Two aerials stand on a bridge at the rear of an inspection robot. Each needs a piece that lifts it clear of the parts around its base.

- Below: a base with a socket 21 mm across and 8 mm deep, over a 13 mm bore.
- Above: a collar with a 21 mm bore slips 12 mm over the piece and grips it with one M4 set screw. It also holds the aerial.
- The aerial's foot should be at least 50 mm above the socket's floor.
- A 2 mm coaxial lead runs up the middle.
- The aerial weighs 38 g and is 155 mm tall. Reckon with shocks of 10 g.
- Outdoors, wet. Twenty a year.

A shock puts under 4 N on the aerial. At about 130 mm above the socket that is 0.5 N·m, below 1 MPa in a tube of 21 mm over a 13 mm bore. Strength decides nothing here; the fits and the set screw do.

I turn the stem from 6061 tube with a 13 mm bore. The bore stays as delivered, matches the base below and gives the lead ample room. Only the outside and the two ends are machined. At 20.96 mm it slides into socket and collar with room for adhesive at the bottom. The wall is 4 mm, thick enough to stand the set screw's point.

The length is 57 mm, and both ends have a 0.5 mm chamfer to find their sockets. The piece is the same either way up.

The model, in FreeCAD:

```python
"""Aerial stem."""

from math import hypot

import FreeCAD as App
import Part
from FreeCAD import Vector

FIT = 0.02  # what comes off the stem's radius for a slip fit
LEAD = 0.5  # lead-in chamfer
BASE_BORE = 13
STEM_D, STEM_L = 21, 57


def broken(points):
    """A line of (r, z) corners; a third number is the corner's chamfer."""
    out = []
    for k, p in enumerate(points):
        if len(p) == 2:
            out.append(p)
            continue
        for q in (points[k - 1], points[(k + 1) % len(points)]):
            f = p[2] / hypot(q[0] - p[0], q[1] - p[1])
            out.append((p[0] + f * (q[0] - p[0]), p[1] + f * (q[1] - p[1])))
    return out


def half_section(points):
    corners = [Vector(r, 0, z) for r, z in broken(points)]
    return Part.Face(Part.makePolygon(corners + corners[:1]))


STEM_SECTION = [(BASE_BORE / 2, 0), (STEM_D / 2 - FIT, 0, LEAD), (STEM_D / 2 - FIT, STEM_L, LEAD), (BASE_BORE / 2, STEM_L)]

stem = half_section(STEM_SECTION).revolve(Vector(0, 0, 0), Vector(0, 0, 1), 360)

result = stem
Part.show(result)
```
